A carried animal trap has a mesh tunnel made of two folded panels. This wire runs across one panel and forms a stretch of roof and of wall.

- Datum: the corner where the centre lines of roof and wall meet, at 90°.
- It joins 2.5 mm lengthwise wires on its outer side. On the wall these lie 5.8 mm from the corner and then every 28 mm to 229.8 mm; on the roof, every 28 mm from 28 to 224 mm.
- Neighbouring cross wires lie 28 mm away. The openings between them must not pass a 30 mm ball.
- Carrying the loaded trap bends the wire with 350 N·mm, 28 mm from the corner. A proof lift triples this.
- Outdoors, wet, gnawed.
- 164,000 a year.

The bending moment sets the diameter. A 2 mm wire would see 350 / 0.785 = 446 MPa, above the 355 MPa yield of S355. At 2.5 mm the stress is 350 / 1.53 = 228 MPa, and the openings are 25.5 mm wide. The proof lift passes yield, so it will leave a set; I accept that rather than make the whole mesh heavier.

The wire is cut straight for the mesh welder, folded with its whole panel, then zinc-coated, so that welds and cut ends are covered too. The fold has a 4 mm centre-line radius. It therefore starts 1.8 mm past the centre of the nearest weld, which stays on straight wire.

The legs measure 231 and 225 mm from the corner. Each ends 1.25 mm beyond its last lengthwise wire, flush with that wire's far side, so nothing sticks out to scratch.

The part in CadQuery (millimetres):

```python
"""Cross wire."""

import cadquery as cq

PITCH = 28
MESHES_ACROSS = 8
WIRE = 2.5  # rather than 2, which would yield when the loaded trap is carried
FOLD_R, FOLD_CLEAR = 4, 5.8  # the fold lies clear of the nearest row of welds
HALF_W = MESHES_ACROSS * PITCH / 2
HEIGHT = WIRE + MESHES_ACROSS * PITCH + FOLD_CLEAR

path = (
    cq.Workplane("XZ")
    .moveTo(0, WIRE / 2 - HEIGHT)
    .lineTo(0, -FOLD_R)
    .tangentArcPoint((FOLD_R, 0), relative=False)
    .lineTo(2 * HALF_W + WIRE / 2, 0)
)

result = (
    cq.Workplane("XY", origin=(0, 0, WIRE / 2 - HEIGHT))
    .circle(WIRE / 2)
    .sweep(path)
)
```
